This frame holds a motor beside a rotor shaft inside a drone's pod. Datum: the rotor axis at the shells' seam; +x outward, z up.

- Gears need 10.80 mm between axes, ±0.04, in dry and humid air. The motor is on the -x side.
- Motor: 7 x 20 mm, warm, lower face at z -4.2, shaft down through a 2.4 mm boss. It goes in from above with its 3.5 mm pinion already on.
- Two bushes, 4 mm across and 2 mm long, flanges outward; seat faces at z -2.9 and 11.9.
- The shells clamp from z -1.2 to 0 around 2.9 mm bosses at (-10.7, ±7.2).
- Locators: a 4.2 mm post at (13, 0), and 1 mm ribs at ±57° from 11.3 mm radius outward.
- A guard lies on z 0 beyond 10.4 mm radius.
- Gear wheel's rim below z -5.25.
- Two 0.7 mm leads descend beside the motor, away from the rotor.
- Room: 13 mm round the axis, 16.2 mm toward the motor, but 15.8 mm from z -2.9 to -2.1, where a lamp board ends; 3.3 mm inside the shaft's tower, above z 8.6.
- Rotor: 0.41 N lift, 14 mN m if blocked.
- 400,000 a year.

Putting both axes in one moulding keeps shell tolerances out of the gear mesh. I choose unfilled PBT because it takes the stretch of press fits and the motor's warmth, and hardly swells: about 0.01 mm over this distance, even in humid air. I mould 10.80 mm, held to ±0.03, so the axes stay 10.77 to 10.84 mm apart, just within the need. Nylon 6 would miss it: it grows about 0.08 mm in room air, so even a frame moulded at 10.76 mm would reach 10.84 mm there, which leaves nothing for moulding scatter, and 10.92 mm in lasting humid air, 0.08 mm too far. The motor's seat would then open by about 0.10 mm and the bushes' by 0.06 mm, more than their press.

A 1.2 mm plate fills the clamping gap, with three notches for the locators and four windows that save mass.

The motor pushes down against a lip. Its seat is 0.09 mm tight on the diameter for 2.8 mm and eases to nothing at 5.7 mm, which limits the pressing force; three ribs steady the can above.

The shaft tube has bush seats 0.05 mm tight at both ends, 14.8 mm apart over their faces. The bore narrows between them but stays clear of the shaft. A web ties tube to motor sleeve, and a gusset braces the tube outward.

Two jaws behind the motor hold its leads. Pins from both mould halves form the bores.

The model, in CadQuery:

```python
"""Carrier. Holds motor and rotor shaft side by side; its plate is located in the lower shell by three notches, clamped at the two pod screws, and lies under the root of the guard. Heights count from the floor under the drone: the brief's z 0 is SEAM, 76.5 here."""

import math
import cadquery as cq

SEAM = 76.5  # where the two shells meet
DRAFT = math.tan(math.radians(0.7))
LOCATOR_ANGLES, LOCATOR_R, LOCATOR_T = (-57, 57), 11.3, 1  # two ribs in each lower pod that enter notches of the carrier
WIRE_SLOT = 1.3
BOSS_R = 1.45
BOSS_FACE = SEAM - 1.2  # where upper and lower bosses meet
POD_SCREWS = [(-10.7, 7.2), (-10.7, -7.2)]
GUARD_SCREW = (13, 0)
GUARD_BOSS_R = 2.1
MODULE = 0.3
PINION_TEETH = 9
WHEEL_TEETH = 63
MOTOR_U = -MODULE * (PINION_TEETH + WHEEL_TEETH) / 2  # the gears' own distance: unfilled PBT hardly swells, so nothing is allowed for
MOTOR_R = 3.5
MOTOR_Z = 72.3
PRESS = 0.025
MOTOR_PRESS = 0.045
BUSH_R = 2
BUSH_LENGTH = 2
TUBE_Z, TUBE_TOP = 73.6, 88.4


def polar(r, degrees):
    return r * math.cos(math.radians(degrees)), r * math.sin(math.radians(degrees))


def oblong(x0, x1, y0, y1, z):
    return cq.Wire.makePolygon([(x0, y0, z), (x1, y0, z), (x1, y1, z), (x0, y1, z)], close=True)


def hull(*outlines):
    """Straight flanks between outlines."""
    return cq.Workplane(obj=cq.Solid.makeLoft(list(outlines), True))


def turned(profile, at=(0, 0)):
    """A profile of corners (r, z), revolved about an upright axis."""
    return cq.Workplane("XZ", origin=(*at, 0)).polyline(profile).close().revolve(360, (0, 0, 0), (0, 1, 0))


def pin(r, tip, root):
    """A drafted post or core pin of radius r at its tip."""
    return turned([(0, tip), (r, tip), (r + DRAFT * abs(root - tip), root), (0, root)])


def rib(x0, x1, y, root, tip, thickness):
    """A drafted rib along x; thickness is that of its tip."""
    half, flare = thickness / 2, DRAFT * abs(tip - root)
    return hull(
        oblong(x0 - flare, x1 + flare, y - half - flare, y + half + flare, root),
        oblong(x0, x1, y - half, y + half, tip),
    )


def below(solid, origin, normal):
    return solid.cut(cq.Workplane(cq.Plane(origin, (0, 1, 0), normal)).rect(40, 40).extrude(40))


def bore(r, mouth, end, lead=0.2):
    """A straight seat with a lead-in at its mouth."""
    way = math.copysign(1, end - mouth)
    return turned([(0, mouth - way), (r + lead, mouth - way), (r + lead, mouth), (r, mouth + way * lead * 1.5), (r, end), (0, end)])


lip, top, seat = MOTOR_Z - 0.8, 82, MOTOR_R - MOTOR_PRESS
thickness = SEAM - BOSS_FACE
base = cq.Workplane("XY", origin=(0, 0, BOSS_FACE))

# plate
carrier = base.circle(12.7).extrude(thickness)
carrier = carrier.union(
    base.polyline([(-8, -7.4), (-8, 7.4), (-11, 7.4), (-14.4, 5.4), (-14.4, -5.4), (-11, -7.4)]).close().extrude(thickness)
)
for first, last in ((-128, -62), (-52, -5), (5, 52), (62, 128)):
    middle = (first + last) / 2
    carrier = carrier.cut(
        base.moveTo(*polar(10.2, first))
        .threePointArc(polar(10.2, middle), polar(10.2, last))
        .lineTo(*polar(4.4, last - 6))
        .threePointArc(polar(4.4, middle), polar(4.4, first + 6))
        .close()
        .extrude(thickness)
    )
carrier = carrier.cut(base.pushPoints(POD_SCREWS).circle(BOSS_R + 0.1).extrude(thickness))
carrier = carrier.cut(base.pushPoints([GUARD_SCREW]).circle(GUARD_BOSS_R + 0.1).extrude(thickness))
for angle in LOCATOR_ANGLES:
    notch = base.moveTo(LOCATOR_R + 0.9, 0).rect(2, LOCATOR_T + 0.12).extrude(thickness)
    carrier = carrier.cut(notch.rotate((0, 0, 0), (0, 0, 1), angle))

# motor cup and shaft tube
carrier = carrier.union(
    turned([(0, lip), (MOTOR_R + 0.75, lip), (MOTOR_R + 0.85, (BOSS_FACE + SEAM) / 2), (MOTOR_R + 0.75, top), (0, top)], (MOTOR_U, 0))
)
carrier = carrier.union(pin(BUSH_R + 0.75, TUBE_TOP, SEAM - 0.5)).union(pin(BUSH_R + 0.8, TUBE_Z, SEAM - 0.6))
carrier = carrier.union(rib(MOTOR_U + MOTOR_R, -BUSH_R, 0, SEAM - 0.5, top - 0.3, 0.8))
carrier = carrier.union(below(rib(BUSH_R, 9.8, 0, SEAM - 0.5, 84, 0.7), (9.8, 0, SEAM + 0.2), (0.9, 0, 1)))  # gusset

# two jaws hold the motor's leads upright, and their sloping ends lead the upper shell over them
for v in (-WIRE_SLOT / 2 - 0.38, WIRE_SLOT / 2 + 0.38):
    jaw = rib(MOTOR_U - 5.15, MOTOR_U - 3.85, v, (BOSS_FACE + SEAM) / 2, top + 5, 0.6)
    carrier = carrier.union(below(jaw, (MOTOR_U - 4.5, 0, top + 5), (-1, 0, 0.5)))

carrier = carrier.cut(
    turned(
        [(0, lip - 1), (2.3, lip - 1), (2.3, MOTOR_Z), (seat, MOTOR_Z), (seat, MOTOR_Z + 2.8), (seat + 0.1, top - 0.4), (seat + 0.3, top + 0.1), (0, top + 0.1)],
        (MOTOR_U, 0),
    )
)
carrier = (
    carrier.cut(bore(BUSH_R - PRESS, TUBE_Z, TUBE_Z + BUSH_LENGTH + 0.1, 0.15))
    .cut(bore(BUSH_R - PRESS, TUBE_TOP, TUBE_TOP - BUSH_LENGTH - 0.1, 0.15))
    .cut(pin(1.65, TUBE_Z + 1, TUBE_TOP - 1))
)


def crest(r, half, z):
    return oblong(r, seat + 0.4, -half, half, z)


steady = hull(crest(seat + 0.01, 0.4, MOTOR_Z + 2), crest(seat + 0.01, 0.3, top - 1.2), crest(seat + 0.2, 0.28, top - 0.6))
for angle in (60, 180, 300):
    carrier = carrier.union(steady.rotate((0, 0, 0), (0, 0, 1), angle).translate((MOTOR_U, 0, 0)))  # three ribs steady the motor above its seat

result = carrier
```
